This part lets a robot's door arm turn on a fixed upright spindle.

Heights are in mm above the shoulder on the spindle.

- Bearings: two 6001, 12 by 28 by 8. A sleeve 8 long keeps their inner rings apart. They stand between the shoulder and a clip at 24.2. Their outer rings turn with the door and mustn't creep.
- Beneath: the spindle's fixed flange, 40 wide, its top at -1.
- Door arm: 5 thick sheet with its underside at 6. It has a 36 hole for centring, because a gear sector on it must run true, and three M4 screws come down through it on a radius of 25, at 34°, 154° and 274°. No nuts can be reached.
- Load: about 10 N of door, 160 from the axis, and 6 N·m of torque.
- Indoor use, a few thousand strokes a year.

Output is 2,000 a year.

Every surface that matters is round and on one axis, so I turn the hub from 6061-T6 bar. Only the three M4 threads are drilled and tapped afterwards.

It is 24 mm long. Each end has a bearing seat 8 mm deep, and the 8 mm between them, bored to 24 mm, forms the shoulders for the outer rings. That equals the sleeve, so pressing the bearings home doesn't strain them. The seats measure 27.98 mm, a light press that stops the rings from creeping.

The door's weight tips the hub with 10 × 0.16 = 1.6 N·m. With the bearings' middles 16 mm apart, each takes 100 N, far below what a 6001 bears.

The arm rests on a 60 mm flange, 6 mm thick, which gives the screws their threads. Above it the body measures 35.96 mm and centres the arm with 0.04 mm of play. That leaves 4 mm of wall round the bearings.

The model, in CadQuery:

```python
"""Door hub."""

import math
import cadquery as cq


def polar(r, bearing):
    """The point at that radius and bearing."""
    return (r * math.sin(math.radians(bearing)), -r * math.cos(math.radians(bearing)))


CHAMFER = 0.5
LOCATING_PLAY = 0.04
BEARING_D = 28
BEARING_W = 8
BEARING_SEAT = BEARING_D - 0.02
HUB_D, HUB_L, HUB_WAIST, HUB_FLANGE, HUB_SCREWS = 36, 24, 24, (60, 6), [polar(25, b) for b in (34, 154, 274)]


hub = (
    cq.Workplane("XY")
    .circle(HUB_FLANGE[0] / 2)
    .extrude(HUB_FLANGE[1])
    .union(cq.Workplane("XY").circle((HUB_D - LOCATING_PLAY) / 2).extrude(HUB_L))
    .faces(">Z")
    .workplane(origin=(0, 0, HUB_L))
    .cboreHole(HUB_WAIST, BEARING_SEAT, BEARING_W)
    .faces("<Z")
    .workplane(origin=(0, 0, 0))
    .hole(BEARING_SEAT, BEARING_W)
    .faces("<Z or >Z")
    .edges()
    .chamfer(CHAMFER)
)
screws = cq.Workplane("XY").pushPoints(HUB_SCREWS).circle(4 / 2).extrude(HUB_FLANGE[1])

result = hub.cut(screws)
```
